The user lifts our window cleaning robot by a knob on top, which must also shelter the fan's exhaust from rain. Heights are above the pane, radii from the fan's axis. The knob stands on a neck that ends at z 88 with a radius of 33 mm and widens downward, to 33.1 mm at z 85. Four 2.9 mm screws come up through the neck's 2 mm top on radius 27.5, at 45° and every 90°, and stand 7.5 mm proud. Air at 6.5 l/s rises through the neck's 45.4 mm opening, round a 35.8 mm motor. The motor's terminals reach z 96.5. Nothing may stand above z 115. A hand may pull against the full suction, 76 N. We need 50,000 a year.

Rain must stay out while 6.5 l/s gets out, so the knob is a cap whose skirt hangs 6 mm below the neck's top. At 84 mm across with a 2 mm wall it leaves a 7 mm gap round the neck, about 1,600 mm², where the air turns down at roughly 4 m/s.

It is an ABS moulding, open below. The inside of the roof is at z 97.8, 1.3 mm above the terminals, and the top is at z 100. A 5 mm chamfer takes the edge off for the hand.

Four 6 mm bosses stand on the neck at the screws. A 76 N pull is 19 N a screw, little for one that goes 7.5 mm into ABS. Outside the neck four ribs reach 3 mm down past its edge with 0.25 mm of play at their tips, so the knob centres itself before the screws go in. A recess 0.5 mm deep in the top takes a trim disc.

The model, in CadQuery:

```python
"""Knob."""

import math
import cadquery as cq

WALL = 2
DRAFT = 0.6  # on ribs and bosses
NECK_TOP = 88
TOP = 100
NECK_R = 33
FILM = 0.5
KNOB_R, KNOB_TOP_R, KNOB_CHAMFER = 42, 41.3, 5
KNOB_SKIRT = 82
KNOB_DISC_D = 40.4
KNOB_SCREW_R, KNOB_SCREWS = 27.5, 4
PILOT = 2.3
BOSS = 6

KNOB_SCREW_ANGLES = [45 + k * 360 / KNOB_SCREWS for k in range(KNOB_SCREWS)]


def outline(corners):
    """A closed outline; a corner's third number rounds it."""
    sketch = cq.Sketch().polygon([corner[:2] for corner in corners + corners[:1]])
    for x, y, *rounding in corners:
        if rounding:
            sketch = sketch.vertices(cq.selectors.NearestToPointSelector((x, y, 0))).fillet(rounding[0]).reset()
    return sketch


def turned(corners):
    return cq.Workplane("XZ").placeSketch(outline(corners)).revolve(360, (0, 0, 0), (0, 1, 0))


def lean(height, angle=DRAFT):
    return abs(height) * math.tan(math.radians(angle))


def post(d, root, tip, draft=DRAFT):
    """A drafted pin, d across at its tip. Cut away, it is a drafted pocket."""
    return turned([(0, root), (d / 2 + lean(tip - root, draft), root), (d / 2, tip), (0, tip)])


def pilot(d, mouth, end):
    """The cored hole of a thread-forming screw: a lead-in, then draft."""
    way, r = math.copysign(0.35, end - mouth), d / 2 + 0.03
    return turned([(0, mouth), (r + 0.35, mouth), (r, mouth + way), (r - lean(end - mouth), end), (0, end)])


def block(x, y, root, tip, draft=DRAFT):
    """A drafted rib or pad that spans x and y at its tip."""
    grow = 2 * lean(tip - root, draft)
    plane = cq.Plane(origin=(sum(x) / 2, sum(y) / 2, root), xDir=(1, 0, 0), normal=(0, 0, tip - root))
    return (
        cq.Workplane(plane)
        .rect(abs(x[1] - x[0]) + grow, abs(y[1] - y[0]) + grow)
        .extrude(abs(tip - root), taper=draft)
    )


def across(width, centre=0):
    return centre - width / 2, centre + width / 2


def make_knob():
    top_r, inside = KNOB_TOP_R, TOP - 2.2
    room = turned([
        (0, KNOB_SKIRT),
        (KNOB_R - WALL, KNOB_SKIRT),
        (top_r - WALL, TOP - KNOB_CHAMFER - 0.9, 1),
        (top_r - KNOB_CHAMFER - 0.7, inside, 1),
        (0, inside),
    ])
    # Bosses stand on the neck; ribs reach down outside it and centre the knob
    supports = [
        post(BOSS, TOP, NECK_TOP).translate((KNOB_SCREW_R, 0, 0)),
        block((KNOB_SCREW_R + 1, NECK_R + 1.5), across(0.9), TOP, NECK_TOP + 1),
        block((NECK_R + 0.35, KNOB_R), across(1), TOP, NECK_TOP - 3),
    ]
    for angle in KNOB_SCREW_ANGLES:
        for support in supports:
            room = room.cut(support.rotate((0, 0, 0), (0, 0, 1), angle))

    knob = turned([
        (0, TOP - FILM),
        (KNOB_DISC_D / 2 + 0.15, TOP - FILM),
        (KNOB_DISC_D / 2 + 0.15, TOP),
        (top_r - KNOB_CHAMFER, TOP, 1),
        (top_r, TOP - KNOB_CHAMFER, 1),
        (KNOB_R, KNOB_SKIRT, 0.6),
        (0, KNOB_SKIRT),
    ]).cut(room)
    hole = pilot(PILOT, NECK_TOP, inside).translate((KNOB_SCREW_R, 0, 0))
    for angle in KNOB_SCREW_ANGLES:
        knob = knob.cut(hole.rotate((0, 0, 0), (0, 0, 1), angle))
    return knob


result = make_knob()
```
